Two of these parts, 140 mm apart, carry a gripper frame on a 60 mm tilting shaft, to which they are welded. From the shaft's axis, with the load lying level, the frame's rear face is 199 ahead and the underside of its 10 mm top plate 166 above, running back to 120 ahead; an M12 nut hangs under that plate at 193 ahead, in line with each part, and needs a spanner. With its jaws and the shaft the frame weighs 59 kg, and it holds 160 kg, centred 260 ahead and 203 below the shaft, which turns through 90 degrees until the load stands upright, 100 times a day; 120 parts are needed a year, for indoor use.

Each part is an arm in the plane of the tilt, so a plate on edge suits it: 12 mm S355, laser-cut and welded. The eye is 96 mm across with a hole of 60.4, which slips over the shaft and leaves about 18 mm of wall for the weld.

With the load upright, its 1.57 kN acts about 300 mm to the side of the seam on the rear face and tries to peel the frame off. A seam on the rear face alone would pull that plate flatwise. So the arm also runs up under the top plate, where a second seam, 42 mm long, takes the pull in the plane of the top. The rear seam is 64 long.

The corner between the two seams is cut away by 32 × 40 mm, with a 10 mm radius inside: the M12 nut hangs there. Behind it the upper edge turns down to the eye through a radius of 30, while the lower edge runs straight.

The part in CadQuery (millimetres):

```python
"""Carrier. Welded to the frame's side and under its top, which takes the upright load's moment edgewise"""

import math
import cadquery as cq

SLIP = 0.4  # play of a cut hole round a piece that is welded into it
TILT_Z = 1000
TILT_SHAFT_D = 60
GRIPPER_AT = (220, -260, 1060)  # the middle between the jaws' pivots in the frame: along the shaft, ahead of it (minus), and above the floor
PLATE_T = 10
FRAME_INSIDE = 51
FRAME_H = 106
CARRIER_T = 12
CARRIER_KNEE = 135
CARRIER_KNEE_R = 30
CARRIER_NOTCH = (32, 40)


def belt(*wheels):
    """The outline of a belt laid anticlockwise round circles (x, y, radius); 0 is a corner, and a negative radius a hollow."""
    runs = []
    for (x0, y0, r0), (x1, y1, r1) in zip(wheels, wheels[1:] + wheels[:1]):
        way = math.atan2(y1 - y0, x1 - x0) + math.asin((r0 - r1) / math.hypot(x1 - x0, y1 - y0))
        out = cq.Vector(math.sin(way), -math.cos(way))
        runs.append((cq.Vector(x0, y0) + out * r0, cq.Vector(x1, y1) + out * r1))
    shape = cq.Workplane("XY").moveTo(runs[0][0].x, runs[0][0].y)
    for (_, end), (after, _) in zip(runs, runs[1:] + runs[:1]):
        shape = shape.lineTo(end.x, end.y)
        if (after - end).Length > 1e-6:
            shape = shape.tangentArcPoint(after, relative=False)
    return shape.close()


y, z = GRIPPER_AT[1] + FRAME_INSIDE + PLATE_T, GRIPPER_AT[2] - TILT_Z
top = z + FRAME_H

# room for a tie rod's nut and its spanner
notch = (
    cq.Workplane("XY", origin=(y, top, 0))
    .box(2 * CARRIER_NOTCH[0], 2 * CARRIER_NOTCH[1], 4 * CARRIER_T)
    .edges("|Z")
    .fillet(10)
)

arm = (
    belt((0, 0, 48), (GRIPPER_AT[1] + CARRIER_KNEE, top - CARRIER_KNEE_R, CARRIER_KNEE_R), (y, top, 0), (y, z + 2, 0))
    .moveTo(0, 0)
    .circle((TILT_SHAFT_D + SLIP) / 2)
    .extrude(CARRIER_T)
    .cut(notch)
)

result = arm
```
